This gear turns the outermost of three nested shafts in a robot's forearm. It also houses the next shaft's bearing. One per robot, 200 a year.

Distances along the axis from the casting's bearing shoulder, rearward positive:
- Outer bearing 60 × 85 × 13 at 0–13; seal on Ø60 at −9 to −1. The casting's hub ends at 17.
- Tube shaft Ø47 enters from the front and ends at 20. It slides on a 4 mm key at −7.5 to 17.5.
- Inside, at the rear: bearing of Ø68 outside at 39–51, seal of Ø62 outside at 30–38.
- Mating idler: 35 teeth, module 1.5, 69 mm off axis, teeth at 38–52.
- Up to 2,700 rpm; peak 8 N m.
- Oil behind the seals, dry in front.

The centre distance gives 2 × 69 / 1.5 − 35 = 57 teeth, Ø88.5 over the tips. That is large enough to put the inner bearing right under the teeth, with 6.9 mm of steel between its Ø68 seat and the tooth roots, so the gear stays short at 61 mm.

From front to rear the outside steps up: seal land, Ø60 bearing seat, a Ø68 shoulder for the inner ring, then Ø78 over the inner seal, starting 5 mm clear of the casting's hub. The land is 0.05 mm smaller than the bearing seat, so the bearing passes over it without scratching it.

The Ø47 bore is keyed over its whole length and ends in front of the inner seal, so the keyway stays on the dry side.

Hardened and tempered 42CrMo4 is finish-hobbed, and the teeth are not quenched afterwards. Only the seal's land is hardened locally, against wear by the lip, and the seats are ground.

CAD program (FreeCAD, mm):

```python
"""Roll gear. z runs rearward, and the casting's bearing shoulder lies at z = -108."""

import math
import FreeCAD as App
import Part
from FreeCAD import Vector

EDGE = 0.5
SLIP = 0.04
FIT = 0.011
ORIGIN, AXIS = Vector(0, 0, 0), Vector(0, 0, 1)


def polar(r, angle, z=0):
    return Vector(r * math.cos(math.radians(angle)), r * math.sin(math.radians(angle)), z)


MODULE, TEETH, GEAR_Z0, GEAR_Z1, BACKLASH = 1.5, 57, -69, -57, 0.08
TIP = MODULE * (TEETH + 2)
CASE_SEALS, CASE_SEALS_Z = [(60, 80, 8), (45, 62, 8)], (-117, -78)
ROLL_JOURNAL = 47
KEY = (4, 4, 10)
KEY_SUNK = 2.2


def corners(start, outside, inside):
    """The half section of a turned piece, outside upward and inside downward, with its outer corners chamfered.

    The steps are (diameter, up to z), both from z = start."""
    def side(steps):
        levels = [start] + [z for _, z in steps]
        return [Vector(d / 2, 0, z) for (d, _), low, high in zip(steps, levels, levels[1:]) for z in (low, high)]
    ring = side(outside) + side(inside)[::-1]
    points = []
    for a, b, c in zip(ring[-1:] + ring, ring, ring[1:] + ring[:1]):
        before, after = a - b, c - b
        size = min(EDGE, before.Length / 2.5, after.Length / 2.5)
        if before.cross(after).y > 0:
            points += [b + before * (size / before.Length), b + after * (size / after.Length)]
        else:
            points.append(b)
    return points


def spun(points):
    """Revolves a half section about z."""
    half = Part.Face(Part.makePolygon(points + points[:1]))
    return half.revolve(ORIGIN, AXIS, 360)


def tooth_gaps():
    """The gaps of 20 degree involute teeth; a tooth's middle lies on +x."""
    m, pitch, angle = MODULE, MODULE * TEETH / 2, math.radians(20)
    base, root, tip = pitch * math.cos(angle), pitch - 1.25 * m, pitch + 1.1 * m

    def gap(r):
        a = math.acos(min(base / r, 1))
        return math.degrees((math.pi * m + 2 * BACKLASH) / (4 * pitch) - (math.tan(angle) - angle) + math.tan(a) - a)

    left, right = ([polar(r, side * gap(r), GEAR_Z0) for r in (root, pitch, tip)] for side in (1, -1))
    outline = Part.Wire([
        Part.Arc(*left).toShape(),
        Part.LineSegment(left[2], right[2]).toShape(),
        Part.Arc(*right[::-1]).toShape(),
        Part.LineSegment(right[0], left[0]).toShape(),
    ])
    one = Part.Face(outline).extrude(Vector(0, 0, GEAR_Z1 - GEAR_Z0))
    return [one.rotated(ORIGIN, AXIS, (k + 0.5) * 360 / TEETH) for k in range(TEETH)]


def keyway(width, reach, z0, z1):
    return Part.makeBox(reach, width, z1 - z0, Vector(0, -width / 2, z0))


ROLL_BEARING_Z = -108


def keyed(d, play=0.3):
    """A hub's keyway on a shaft of this size: width and reach."""
    return KEY[0], d / 2 + KEY[1] - KEY_SUNK + play


START = CASE_SEALS_Z[0] - 1
OUTSIDE = [(CASE_SEALS[0][0] - SLIP, ROLL_BEARING_Z), (60 + FIT, ROLL_BEARING_Z + 13), (68, -86), (78, GEAR_Z0), (TIP, GEAR_Z1)]
INSIDE = [(ROLL_JOURNAL, CASE_SEALS_Z[1]), (CASE_SEALS[1][1], GEAR_Z0), (68 - FIT, GEAR_Z1)]

piece = spun(corners(START, OUTSIDE, INSIDE))
# the seam goes where a tooth gap and the keyway cut it away
piece.rotate(ORIGIN, AXIS, 180 / TEETH)
piece = piece.cut(tooth_gaps())
piece = piece.cut(keyway(*keyed(ROLL_JOURNAL), START, CASE_SEALS_Z[1]))

result = piece.removeSplitter()
Part.show(result)
```
